Four lifting screws raise the deck of a transport robot, and each needs a housing for the bearings at its foot. That makes 3,200 housings a year.

Heights are from the top of the 6.35 mm floor pan, on the screw's axis:
- lower 6001 bearing (28 × 8): 2 to 10
- 51101 thrust bearing (26 × 9): 14 to 23
- upper 6001: 24 to 32
- belt pulley, 52 across: from 33 up
- lock nut, 18.5 over its corners: −3 to 2

The pan has a 36.2 mm hole and three M6 threads on a 31 mm radius. A side plate stands 41 mm from the axis.

The screw presses down with up to 1.7 kN, and the belt pulls sideways with up to 0.8 kN at height 48 as the payload rises. The thrust bearing alone must take the downward load. Indoors, dry, slow turning.

All seats share one axis, so this is a lathe part, turned from 6061 and then drilled.

The belt pulls 20 mm above the upper bearing's middle, and the two 6001 are 22 mm apart. The upper one therefore carries 0.8 × 42 / 22 = 1.5 kN. Its seat is 28.01 mm, a slide fit, so it cannot steal load from the thrust bearing. The lower seat, at 27.98 mm, holds its bearing by a press fit.

Between them a 4 mm web carries the thrust washer. 1.7 kN over its 26 mm circle shears it with only 5 MPa. The thrust bearing sets the web's bore: the balls run on a circle of about 19 mm, and the handbook allows a shoulder bore of at most 18 mm. A 21 mm bore would end 1 mm outside that circle, and the washer would hang over the hole under its balls. The bore is therefore 17.5 mm, with its upper edge broken by only 0.2 mm, so that the web carries the washer from 17.9 mm outward. That still clears the 12 mm screw and the lower bearing's inner ring, about 17 mm across.

A 36 mm pilot, 4 mm long, centres the block in the pan. The 74 mm flange, 10 mm thick, takes the M6 screws and leaves 4 mm to the side plate. Above it the body shrinks to 42 mm, which clears the screw heads.

CAD program (FreeCAD, mm):

```python
"""Bearing block."""

import math
import FreeCAD as App
import Part
from FreeCAD import Vector

CLEAR = {3: 3.4, 4: 4.5, 5: 5.5, 6: 6.6, 8: 9}  # clearance holes
SEAT_GRIP = 0.02


def ring_of(radius, count, start=0):
    angles = [math.radians(start + k * 360 / count) for k in range(count)]
    return [(radius * math.cos(a), radius * math.sin(a)) for a in angles]


BLOCK_D, BLOCK_H, BLOCK_FLANGE, BLOCK_PILOT, BLOCK_BOLTS = 42, 32, (74, 10), (36, 4), ring_of(31, 3, 90)
RADIAL, RADIAL_Z, THRUST, THRUST_Z = (12, 28, 8), (2, 24), (12, 26, 9), 14  # two 6001 take the belt's pull, and a 51101 between them the load


def lathe(*profile):
    """A solid of revolution about z, from points (diameter, z)."""
    points = [Vector(d / 2, 0, z) for d, z in profile]
    face = Part.Face(Part.makePolygon(points + points[:1]))
    return Part.makeSolid(face.revolve(Vector(0, 0, 0), Vector(0, 0, 1), 360))


def steps(*rows, ease=0.5, bore=False):
    """The profile (diameter, z) of rows (diameter, from z, to z), with a lead-in chamfer on each edge that stands out."""
    way, points = -1 if bore else 1, []
    for k, (d, z0, z1) in enumerate(rows):
        first, last = (not 0 <= j < len(rows) or way * (d - rows[j][0]) > 2 * ease for j in (k - 1, k + 1))
        points += [(d - 2 * way * ease, z0), (d, z0 + ease)] if first else [(d, z0)]
        points += [(d, z1 - ease), (d - 2 * way * ease, z1)] if last else [(d, z1)]
    return points


def drill(points, d, z, depth):
    """Holes down along z, from height z."""
    return [Part.makeCylinder(d / 2, depth, Vector(x, y, z - depth)) for x, y in points]


BLOCK_OUT = steps((BLOCK_PILOT[0], -BLOCK_PILOT[1], 0), (BLOCK_FLANGE[0], 0, BLOCK_FLANGE[1]), (BLOCK_D, BLOCK_FLANGE[1], BLOCK_H))
BLOCK_WEB, BLOCK_NECK = RADIAL_Z[0] + RADIAL[2], 17.5  # the neck lies between the lower bearing's inner ring (17) and the thrust washer's widest shoulder bore (18)
BLOCK_IN = steps((RADIAL[1] - SEAT_GRIP, -BLOCK_PILOT[1], BLOCK_WEB), (BLOCK_NECK, BLOCK_WEB, THRUST_Z), (THRUST[1] + 0.4, THRUST_Z, RADIAL_Z[1] - 2), (RADIAL[1] + 0.01, RADIAL_Z[1] - 2, BLOCK_H), bore=True)
BLOCK_IN[5:7] = steps((BLOCK_NECK, BLOCK_WEB, THRUST_Z), ease=0.2, bore=True)[2:]  # the neck's upper edge, broken less than the others, carries the thrust washer

block = lathe(*BLOCK_OUT, *reversed(BLOCK_IN))
result = block.cut(drill(BLOCK_BOLTS, CLEAR[6], BLOCK_FLANGE[1], BLOCK_FLANGE[1]))
Part.show(result)
```
